- Job: hold a fixed shaft in the slot of a wheel carrier, so that it can neither turn nor drop out.
- Shaft: 15 mm across with two flats 12 mm apart, each flat 9 mm wide. It lies with its upper flat against the carrier.
- Carrier: 25 mm wide along the shaft, 46 mm long across it. M6 threads, 17 deep, 15 mm to each side of the shaft's axis. The lower flat stands 0.5 mm proud of the carrier's face.
- Load: up to 13 N m of motor torque tries to turn the shaft. On a wheel's shaft, the wheel's load of up to 225 N pushes up 26.5 mm outside the carrier, so it presses the shaft into the carrier's outer edge and pries its inner end down on to this part. On the axle's pivot shaft, up to 110 N pushes down on to it.
- Indoors, low over floors that are mopped.
- Four in each robot, 1,600 a year.

A plain bar across the flat is enough, because the carrier already has the slot and the threads. I saw it from bright flat bar of 25 × 10 mm, which is just the carrier's width, so only two cuts and two holes remain. It is 50 mm long. Zinc plating keeps off rust from mopping.

To turn, the shaft must pry on opposite edges of its flats, 9 mm apart: 13,000 / 9 = 1,440 N. The screws must press harder than that. At this force the bar, held 30 mm apart, sees 1,440 × 30 / 4 / 417 mm³ = 26 MPa, so 10 mm of mild steel leaves ample room for tightening. Against the wheel's prying the screws, 12.5 mm from the carrier's outer edge, need less: 225 × 26.5 / 12.5 = 477 N.

The 0.5 mm gap stays open, so all the screws' force goes into the shaft. The holes are 6.6 mm, for M6.

The model, in FreeCAD:

```python
"""Shaft clamp."""

import FreeCAD as App
import Part
from FreeCAD import Vector

CLEAR = {3: 3.4, 4: 4.5, 5: 5.5, 6: 6.6, 8: 9}  # clearance holes, ISO 273 medium
SIDES = (-1, 1)  # to each side of the shaft
CARRIER_T = 25
CLAMP_SCREW_Y = 15
CLAMP_T, CLAMP_L = 10, 50  # flat bar


def holes(points, d, depth):
    """Cylinders for like holes, up from the points."""
    return [Part.makeCylinder(d / 2, depth, Vector(x, y, 0)) for x, y in points]


clamp = Part.makeBox(CARRIER_T, CLAMP_L, CLAMP_T, Vector(-CARRIER_T / 2, -CLAMP_L / 2, 0))
clamp = clamp.cut(holes([(0, s * CLAMP_SCREW_Y) for s in SIDES], CLEAR[6], CLAMP_T))

result = clamp
Part.show(result)
```
